- Carries half the length of a profile rail on a welded robot track, and sets the rail's line. Two seats end to end make up one rail's length. 600 a year.
- Datum: rail's middle plane, and the beam's top face.
- Rail: 3,680 mm long, 28 mm wide, underside 14 mm above the beam. M8 × 25 screws at 80 mm pitch, the first 40 mm from the rail's end; 14 mm of each lies in the rail.
- Ball blocks run along the rail, 60 mm wide, their undersides 6 mm above the rail's underside.
- Beam: steel box tube whose flat top reaches from −37 to +43 mm.
- Load: up to 5.5 kN down on one rail, and side forces from the arm.
- The rail must be straight without being measured in at each screw.

A rail is only as straight as what it is screwed to, so this seat is machined after the bed is welded and stress relieved. It starts as 20 mm S235 flat bar, welded to the beam. Milling takes it down to 14 mm under the rail and 18 mm at the shoulder, which leaves 2 mm or more for the distortion that straightening can't remove.

A shoulder along one side gives the rail its line: the rail is clamped against it while the screws are tightened. It is 4 mm high, so the ball blocks clear it by 2 mm.

The seat is 60 mm wide, from −27 to +33 mm. That leaves 10 mm of the beam's flat on each side for the weld.

Each seat is 1,840 mm long and has 23 M8 threads right through. The screws engage 11 mm of the 14 mm thickness.

The model, in build123d:

```python
"""Rail seat."""

import math
from collections import namedtuple
from build123d import *

PITCH = {3: 0.5, 4: 0.7, 5: 0.8, 6: 1, 8: 1.25, 10: 1.5, 12: 1.75, 16: 2}
STOCK = 3  # on the machined faces of castings
MARK_W, MARK_DEPTH = 8, 3  # the zero slots
Holes = namedtuple("Holes", "plane points d depth pitch blind sink reamed run", defaults=(0, False, None, False, 0))
Bore = namedtuple("Bore", "plane d top floor lead", defaults=(0,))
Mark = namedtuple("Mark", "plane angle inner outer")


def ring(circle, count, start=0):
    return [(circle / 2 * math.cos(a), circle / 2 * math.sin(a)) for a in (math.radians(start + 360 * k / count) for k in range(count))]


def grid(xs, ys):
    return [(x, y) for x in xs for y in ys]


def spaced(count, pitch, middle=0):
    return [middle + (k - (count - 1) / 2) * pitch for k in range(count)]


def tapped(plane, points, d, depth, blind=True, pitch=None, sink=None):
    return Holes(plane, points, d, depth, pitch or PITCH[d], blind, sink)


def polar(radius, angle):
    return ring(2 * radius, 1, angle)[0]


def mark_ends(mark):
    return [mark.plane.from_local_coords(polar(r, mark.angle)) for r in (mark.inner, mark.outer)]


def cutters(feature):
    if isinstance(feature, Mark):
        start, end = mark_ends(feature)
        with BuildSketch(Plane((start + end) / 2, x_dir=end - start, z_dir=feature.plane.z_dir).offset(-MARK_DEPTH)) as slot:
            SlotCenterToCenter(feature.outer - feature.inner, MARK_W)
        yield Solid.extrude(slot.sketch.face(), feature.plane.z_dir * (MARK_DEPTH + STOCK))
        return
    if isinstance(feature, Bore):
        plane, r, lead = feature.plane, feature.d / 2, feature.lead
        yield Solid.make_cylinder(r, feature.top - feature.floor, plane.offset(feature.floor))
        if lead:
            yield Solid.make_cone(r - 1, r + lead, lead + 1, plane.offset(feature.top - lead - 1))
        return
    for point in feature.points:
        down = Plane(feature.plane.from_local_coords(point), x_dir=feature.plane.x_dir, z_dir=-feature.plane.z_dir)
        if feature.run:
            with BuildSketch(down) as slot:
                SlotCenterToCenter(feature.run, feature.d)
            yield Solid.extrude(slot.sketch.face(), down.z_dir * feature.depth)
        else:
            yield Solid.make_cylinder(feature.d / 2, feature.depth, down)
        if feature.blind:
            yield Solid.make_cylinder((feature.d - feature.pitch) / 2, feature.depth + 2.5 * feature.pitch, down)
        if feature.sink:
            yield Solid.make_cylinder(feature.sink[0] / 2, feature.sink[1], down)


def machine(*features):
    """Cuts holes, bores and slots into the part that is being built."""
    for feature in features:
        add(list(cutters(feature)), mode=Mode.SUBTRACT)


def outline(corners, plane=Plane.XY):
    """A face through corners (x, y) or (x, y, radius)."""
    with BuildSketch(plane) as sketch:
        with BuildLine():
            Polyline(*[c[:2] for c in corners], close=True)
        make_face()
        for x, y, radius in (c for c in corners if len(c) > 2):
            fillet(sketch.vertices().sort_by_distance((x, y, 0))[0], radius)
    return sketch.sketch


BEAM_H = 150
BEAM_LOW = 88
BEAM_TOP = BEAM_LOW + BEAM_H
RAIL_Z = 252
RAIL_LENGTH = 3680
RAIL_W = 28
RAIL_PITCH = 80
RAIL_POINTS = grid([0], spaced(RAIL_LENGTH // RAIL_PITCH, RAIL_PITCH))
SEAT_X = (-27, 33)
SEAT_SHOULDER = 4
SEAT_LENGTH = RAIL_LENGTH / 2  # two seats end to end carry one rail
SEAT_T = RAIL_Z - BEAM_TOP
SEAT_HOLES = tapped(Plane.XY.offset(SEAT_T), grid([0], spaced(len(RAIL_POINTS) // 2, RAIL_PITCH)), 8, SEAT_T, False)

top = SEAT_T + SEAT_SHOULDER
with BuildPart() as part:
    extrude(outline([(SEAT_X[0], 0), (SEAT_X[1], 0), (SEAT_X[1], top), (RAIL_W / 2, top), (RAIL_W / 2, SEAT_T), (SEAT_X[0], SEAT_T)], Plane.XZ), SEAT_LENGTH / 2, both=True)
    machine(SEAT_HOLES)

result = part.part
```
